Lower shell of a glove's radio module; ten a year. Datum: crown of the cloth under its centre, y to the fingers, z outward.

- Cloth: 80 mm radius about y, under 1.5 mm of hook-and-loop, 52 × 40 mm.
- Cell: 38 × 20 × 7 mm, centred at y −5.4.
- Board: 34 mm square, underside z 10.4, 1.8 mm holes at (±15.1, 12.2). Wiring hangs below it, x ±13.2, y 6 to 17.5, down to z 4. Solder stakes at (±4.3, −15.8) project 0.2 mm.
- Five rubber strain reliefs: necks 3.2 mm diameter, 1.5 mm long, 6 mm apart, z 6.4, outer face y 21.5. They are fitted from above and must stay put. Behind each neck sit a flange, 4.6 × 3.4 × 1 mm, and a ferrule 1.5 mm long and 3.4 mm across.
- Cover: skirt 53 × 43 mm, wall 1.5 mm, landing at 84.5 mm radius. A brow 35 mm wide rises over the strain reliefs. In the rear wall, y −18.7 to −17.2, a slot 9.4 mm wide runs down from the charging port, and must be closed below the board. Bosses, 4.2 mm diameter, at (±21.5, ±12.5) end at z 1.9 and take 2 × 6 mm screws from below, heads 3.8 mm.

Ten a year and this many small seats point to PA12 printed from powder, with no mould and no supports to clean out.

The body is a 3 mm arch, 58 × 45 mm, hollowed underneath to 81.5 mm radius. A flat underside would stand 4.3 mm off the tape at the tape's side edges. The cell's bay is 38.6 × 20.6 mm, and its floor thins to 0.9 mm under the middle to keep the stack low.

Two posts, a cross rib and a rear ledge carry the board at z 10.4. Pegs of 1.2 mm only pilot it in its 1.8 mm holes. Pockets 0.8 mm deep clear the stakes, so the board lies flat.

At the front stands a comb with five 3.0 mm seats. Each neck snaps through a 2.6 mm throat and stays there while the cover is fitted. A lip 0.8 mm thick locates the cover's skirt with 0.2 mm play. The screw heads sink into 4.4 mm counterbores, with 1.2 mm of nylon between head and boss.

The model, in CadQuery:

```python
"""Module base."""

import cadquery as cq

ARCH_R = 80
LOOP_T, HOOK_TAPE_T = 1.0, 0.5  # hook-and-loop tape
MATED = LOOP_T + HOOK_TAPE_T
NECK_D, NECK_L, NECK_SEAT_D = 3.2, 1.5, 3.0  # strain relief, where a wall squeezes it
FLANGE_L = 1.0
FERRULE_L = 1.5
STRIPPED = -NECK_L - FLANGE_L - FERRULE_L  # the sheath ends with the ferrule
FIT, LEAD_IN = 0.1, 0.3  # how much wider a side the comb's mouth is than a neck, and the chamfer on the pegs' tips
SADDLE = MATED
BASE_W, BASE_L, BASE_CORNER, BASE_T, BASE_EDGE = 58, 45, 7, 3, 1
RIM = SADDLE + BASE_T  # the arched seam between base and cover
WALL = 1.5
SKIRT_W = 53
SKIRT_L = 43
SKIRT_CORNER = 5
HUMP = [(23.5, 7.5), (14.5, 16.3), (10.5, 18)]  # the cover's top: x and z of the foot and top of its slope, and of the edge of its flat; only the last z is used here
TOP = HUMP[-1][1]
BROW_W = 35
LIP_T, LIP_H, LIP_PLAY = 0.8, 1.2, 0.2
FLOOR = SADDLE + 0.9
CELL_W, CELL_L, CELL_H, CELL_Y, CELL_PLAY = 38, 20, 7, -5.4, 0.3  # the longest 702035 pack: a pouch of 35, and 3 for protection board, thermistor and tape
RIB_T, SIDE_RIB_Y, SIDE_RIB_L, SIDE_RIB_TOP = 1.0, 0.5, 7, 5.2
PAD_T = 1.5
PAD_SQUEEZE = 0.5
BOARD_Z = FLOOR + CELL_H + PAD_T - PAD_SQUEEZE
POST_X = 15.1
POST_Y = 12.2
POST_W = 2.2
POST_L = 4.6
PEG_D = 1.2
PEG_H = 0.7
LEDGE_W = 26
LEDGE_Y = -16.8
SCREW_X = 21.5
SCREW_Y = 12.5
SCREW_SEAT = 0.7
CLEAR_D = 2.4
COUNTERBORE_D = 4.4
BOSS_D = 4.2
BOSS_FOOT = 1.9
CABLE_PITCH = 6
CABLE_X = [(k - 2) * CABLE_PITCH for k in range(5)]  # thumb to little finger
CABLE_Z = 6.4
COMB_W = 5 * CABLE_PITCH + 1
COMB_TOP, COMB_THROAT = CABLE_Z + 1.2, 2.6  # each strain relief snaps through this gap into its seat, and stays there
WIRE_ROOM_W = 27
USB_W = 8.94
USB_Y = -18.4
STAKE_X, STAKE_Y = 4.32, USB_Y + 2.6  # GCT USB4125: the two shell stakes nearest its mouth, which pass through the board
STAKE_ROOM, STAKE_ROOM_DEPTH = 2.6, 0.8  # the ledge's pocket under each stake and its solder


def between(x=(-200, 200), y=(-200, 200), z=(-20, 300)):
    """A block between the given planes."""
    return cq.Workplane("XY", origin=(x[0], y[0], z[0])).box(x[1] - x[0], y[1] - y[0], z[1] - z[0], centered=False)


def arch(height):
    """The cylinder that lies so high above the back of the hand."""
    return cq.Workplane("XZ", origin=(0, 0, -ARCH_R)).cylinder(2 * BASE_L, ARCH_R + height)


def rounded(width, length, corner):
    """A tall block with rounded upright edges."""
    return cq.Workplane("XY").box(width, length, 20).edges("|Z").fillet(corner)


def screws(z):
    """The screws' centres, at the given height."""
    return cq.Workplane("XY", origin=(0, 0, z)).rarray(2 * SCREW_X, 2 * SCREW_Y, 2, 2)


FRONT = SKIRT_L / 2
BAY_X, BAY_REAR, BAY_FRONT = CELL_W / 2 + CELL_PLAY, CELL_Y - CELL_L / 2 - CELL_PLAY, CELL_Y + CELL_L / 2 + CELL_PLAY


def cable_seats():
    """Each seat lies in the base's comb, and the cover's brow closes it."""
    return (
        cq.Workplane("XZ", origin=(0, FRONT, 0))
        .pushPoints([(x, CABLE_Z) for x in CABLE_X])
        .circle(NECK_SEAT_D / 2)
        .extrude(WALL + 0.5, both=True)
    )


base = rounded(BASE_W, BASE_L, BASE_CORNER).intersect(arch(RIM)).faces(">Z").edges().fillet(BASE_EDGE)

# pilots the cover
LIP_W, LIP_L, LIP_CORNER = SKIRT_W - 2 * (WALL + LIP_PLAY), SKIRT_L - 2 * (WALL + LIP_PLAY), SKIRT_CORNER - WALL - LIP_PLAY
lip = (
    rounded(LIP_W, LIP_L, LIP_CORNER)
    .cut(rounded(LIP_W - 2 * LIP_T, LIP_L - 2 * LIP_T, LIP_CORNER - LIP_T))
    .cut(between((-BROW_W / 2, BROW_W / 2), (0, SKIRT_L)))
    .intersect(arch(RIM + LIP_H))
)
base = base.union(lip)

# Cell bay, wire room, their ribs, and the board's ledge and posts
base = (
    base.cut(between((-BAY_X, BAY_X), (BAY_REAR, BAY_FRONT), (FLOOR, TOP)))
    .cut(between((-WIRE_ROOM_W / 2, WIRE_ROOM_W / 2), (BAY_FRONT, FRONT + STRIPPED), (FLOOR, TOP)))
    .union(between((-POST_X, POST_X), (BAY_FRONT, BAY_FRONT + RIB_T), (0, BOARD_Z)))
    .union(between((-LEDGE_W / 2, LEDGE_W / 2), (LEDGE_Y, BAY_REAR), (0, BOARD_Z)))
)
side_ribs = (
    cq.Workplane("XY")
    .pushPoints([(way * (BAY_X + RIB_T / 2), SIDE_RIB_Y) for way in (-1, 1)])
    .rect(RIB_T, SIDE_RIB_L)
    .extrude(SIDE_RIB_TOP)
)
post_places = [(-POST_X, POST_Y), (POST_X, POST_Y)]
posts = cq.Workplane("XY").pushPoints(post_places).rect(POST_W, POST_L).extrude(BOARD_Z)
pegs = (
    cq.Workplane("XY")
    .pushPoints(post_places)
    .circle(PEG_D / 2)
    .extrude(BOARD_Z + PEG_H)
    .faces(">Z")
    .edges()
    .chamfer(LEAD_IN)
)
base = base.union(side_ribs).union(posts).union(pegs)

# The tongue closes the slot under the charging port, the comb carries the strain reliefs
base = (
    base.union(between((-USB_W / 2, USB_W / 2), (USB_Y, LEDGE_Y), (0, BOARD_Z)))
    .union(between((-COMB_W / 2, COMB_W / 2), (FRONT - WALL, FRONT), (0, COMB_TOP)))
    .cut(cable_seats())
)
mouth, throat = NECK_D / 2 + FIT, COMB_THROAT / 2
for x in CABLE_X:
    base = base.cut(
        cq.Workplane("XZ", origin=(x, FRONT, COMB_TOP))
        .polyline([
            (-mouth, 0),
            (-throat, throat - mouth),
            (-throat, CABLE_Z - COMB_TOP),
            (throat, CABLE_Z - COMB_TOP),
            (throat, throat - mouth),
            (mouth, 0),
        ])
        .close()
        .extrude(WALL)
    )

# Pockets for the charging socket's stakes, so that the board lies flat on its ledge
base = base.cut(
    cq.Workplane("XY", origin=(0, 0, BOARD_Z))
    .pushPoints([(-STAKE_X, STAKE_Y), (STAKE_X, STAKE_Y)])
    .rect(STAKE_ROOM, STAKE_ROOM)
    .extrude(-STAKE_ROOM_DEPTH)
)

# Screw seats
base = (
    base.union(screws(BOSS_FOOT).circle(COUNTERBORE_D / 2 + 1).extrude(-3))
    .cut(screws(BOSS_FOOT).circle(BOSS_D / 2 + LIP_PLAY).extrude(1))
    .cut(screws(SCREW_SEAT).circle(COUNTERBORE_D / 2).extrude(-10))
    .cut(screws(-5).circle(CLEAR_D / 2).extrude(10))
)

result = base.cut(arch(SADDLE))
```
